This wall closes the right side of a cryostat cabinet, 200 a year, and is welded to corner posts inside it. With y running back from the front panel and z up from the floor, its neighbours set the outline: skirt top at z 132, back at y 570, front corners at (0, 675), (−146, 834) and (−159, 991), and a hood seam that climbs 5° rearward through (0, 1005), where M5 screws go up into the hood 18 mm inboard, at 30 and 480 along the seam. A handwheel's shaft, 20 mm thick, passes at (−49, 920) in a 42 mm bearing whose housing bolts on inside by four M5 at ±20; a condenser behind y 95 to 445, z 134 to 447 draws room air in, warm air leaves above a baffle at z 465, and filter rails take M3 screws at y 56 and 514, z 182 and 440.

Most of the work in this wall is its vents, so I make it from 2 mm DC01 sheet on a turret punch: about 1,100 holes of one size need one stock tool. They are 7 mm across, too small for a finger, and staggered 11.3 mm apart. That leaves 4.3 mm of metal between them and opens 30% of the field. The main field faces the condenser. A separate band above the baffle lets warm air out.

Along the sloping seam the sheet is bent inward to a 28 mm flange. It gives the hood something to sit on, carries its two 5.5 mm screw holes and stiffens the long top edge.

The shaft hole is 36 mm, not 42, so 3 mm of wall stands in front of the bearing's outer ring and keeps it in its housing. The wall is powder coated after welding.

The part in build123d (millimetres):

```python
"""Right wall."""

from math import cos, radians, sin, tan
from build123d import *

X = Vector(1, 0, 0)
Y = Vector(0, 1, 0)
Z = Vector(0, 0, 1)
CUT = Mode.SUBTRACT
CLEAR = {3: 3.4, 4: 4.5, 5: 5.5, 6: 6.6, 8: 9}


def at(point, way=Z):
    """A place whose z points along way; where way lies level, its x points up."""
    return Plane(origin=point, x_dir=X if abs(way.Z) == 1 else Y if way.Z else Z, z_dir=way).location


HALF = 350
DEPTH = 570
SHEET = 2
FLOOR = 132
WAIST = 675
SLOPE, SEAM_Z = 5, 1005
SEAM = Pos(0, 0, SEAM_Z) * Rot(SLOPE, 0, 0)
NOSE_Y, NOSE_H = -160, 158
BROW, CHIN = (tuple((SEAM * Pos(0, NOSE_Y, z)).position)[1:] for z in (0, -NOSE_H))
VENT_D, VENT_STEP, VENT_Y, VENT_Z = 7, 8, 285, 311
FILTER_SCREWS = [(HALF, VENT_Y + y, VENT_Z + z) for y in (-229, 229) for z in (-129, 129)]
SKIN = 3.9
BLOCK_IN = 14  # glued screw blocks
HOOD_BLOCKS = [SEAM * Pos(s * (HALF - SKIN), y, 0) * Rot(0, 0, 90 - 90 * s) for s in (-1, 1) for y in (30, 480)]
WHEEL_Y = -49
WHEEL_Z = 920
HOUSING_SCREWS = [(y, z) for y in (-20, 20) for z in (-20, 20)]


def seam_z(y, above=0):
    return SEAM_Z + y * tan(radians(SLOPE)) + above / cos(radians(SLOPE))


def folded(path, t, span, plane, radius=1):
    """Sheet along a middle line; the inside bend radius is in thicknesses."""
    with BuildSketch(plane.offset(span[0])) as s:
        with BuildLine():
            FilletPolyline(*path, radius=(radius + 0.5) * t)
        trace(line_width=t)
    extrude(s.sketch, span[1] - span[0], dir=plane.z_dir)


def perforated(face, points):
    """The face with a vent hole at each point."""
    vents = [Wire.make_circle(VENT_D / 2, Plane(p, z_dir=face.normal_at())) for p in points]
    return Face(face.outer_wire(), [*face.inner_wires(), *vents])


def block_screws(blocks):
    return [b * at((-BLOCK_IN, 0, -SHEET), -Z) for b in blocks]


def side_wall(s, bores=(), vents=()):
    """The wall on side s, outer face at x = 0, with a flange along the seam."""
    top = [(y, seam_z(y, -10)) for y in (DEPTH, BROW[0] + 10 * sin(radians(SLOPE)))]
    rear = (SEAM.inverse() * Pos(0, *top[0])).position.Y
    folded([(-s * SHEET / 2, -10), (-s * SHEET / 2, -SHEET / 2), (-s * 28, -SHEET / 2)], SHEET, (-rear, -NOSE_Y), Plane(SEAM * Plane.XZ.location))
    with Locations(*[Pos(-s * HALF, 0, 0) * b for b in block_screws(HOOD_BLOCKS)]):
        Hole(CLEAR[5] / 2, 2 * SHEET)
    with BuildSketch(Plane.YZ) as face:
        Polygon((0, FLOOR + 1), (DEPTH, FLOOR + 1), *top, CHIN, (0, WAIST), align=None)
        for d, centres in bores:
            with Locations(*centres):
                Circle(d / 2, mode=CUT)
    extrude(perforated(face.sketch.face(), vents), SHEET, dir=X * -s)


field = [(i, j) for i in range(-29, 30) for j in range(-16, 17) if abs(i) + abs(j) <= 41 and (i + j) % 2]
band = [(i, j + 21.6) for j in range(5) for i in range(j - 29, 30 - j, 2)]
bores = [(36, [(WHEEL_Y, WHEEL_Z)]), (CLEAR[5], [(WHEEL_Y + y, WHEEL_Z + z) for y, z in HOUSING_SCREWS]), (CLEAR[3], [h[1:] for h in FILTER_SCREWS])]
with BuildPart() as p:
    side_wall(1, bores, [(0, VENT_Y + VENT_STEP * i, VENT_Z + VENT_STEP * j) for i, j in field + band])

result = p.part
```
